The front end of a 480 V feed joint is a live copper ring. An earthed bolt runs through it and presses on it by a disc spring, which is earthed too. Design the insulator between ring and spring.

- Ring: 50 mm outside, 23 mm bore.
- The spring's outer rim, 40 mm in diameter, bears 8 mm in front of the ring's face with 6.3 kN, all the time.
- An insulating spigot, tapering from 21.8 to 21.6 mm in diameter, stands 5.6 mm out of the ring and should centre this part. It must not take the clamping force.
- The bolt's insulating sleeve, 16 mm in diameter, runs right through.
- Live and earthed metal: at least 25.4 mm apart through air and 50.8 mm over open surfaces.
- A barrier stands 49 mm from the bolt's axis.
- The joint warms at 225 A.
- 2,000 a year.

Eight millimetres of thickness alone can't give a surface path of 50.8 mm, so the cap needs a fin. Its body is 50 mm across, like the ring, and a 3 mm fin widens it to 96 mm. The open path then runs 2.5 + 23 + 3 + 23 + 2.5 mm round the fin and 5 mm in to the spring's rim: 59 mm. The fin passes the barrier by 1 mm.

The spring's 40 mm rim bears over the ring's copper, which spans 23 to 50 mm, so the cap is squeezed and not bent. That matters in a brittle material. I use glass-filled polyester, compression moulded, because it holds its thickness under lasting pressure and warmth, and the joint stays tight.

At the back a socket 22.4 mm wide at its mouth, 22 mm at its floor and 6 mm deep takes the spigot with 0.4 mm to spare at the bottom, so the force goes through the copper. A 17 mm bore passes the sleeve. Fitted dry, the cap would leave an air way inside, past spigot and sleeve, of only about 12 mm, and miss 25.4 by about 13 mm. So I bed it in heat-resistant epoxy paste. Socket, spigot and sleeve are degreased, about 0.5 ml goes into the socket, and the cap is pressed home until the paste shows all round the sleeve; that closes the air way. The gaps hold only about 0.2 ml, and what comes out in front is wiped off before the spring goes on, so that the spring stays free. The joint is tightened while the paste is wet, so that the cap still seats on the copper, and goes live only when the paste is hard. The cap then stays on for good: a joint that has to be opened needs a new cap, spigot and sleeve. The model below shows only the cap, since the paste is put in at assembly.

The model, in build123d:

```python
"""Joint cap. At assembly it is bedded in epoxy paste, which closes the air way past spigot and sleeve."""

from build123d import *

SPIGOT = 22
NEST = 6
PLAY = 0.4
JOINT_D = 96
JOINT_BOSS = 50
JOINT_T = 8
JOINT_SLEEVE = 16
JOINT_FIN = 3

fin, boss, rim, bore = (JOINT_T - JOINT_FIN) / 2, JOINT_BOSS / 2, JOINT_D / 2, JOINT_SLEEVE / 2
with BuildPart() as cap:
    with BuildSketch(Plane.XZ):
        Polygon(((SPIGOT + PLAY) / 2, 0), (boss, 0), (boss + 0.1, fin), (rim, fin), (rim - 0.1, JOINT_T - fin), (boss + 0.1, JOINT_T - fin),
                (boss, JOINT_T), (bore + 0.45, JOINT_T), (bore + 0.5, NEST), (SPIGOT / 2, NEST), align=None)
    revolve(axis=Axis.Z)

result = cap.part
```
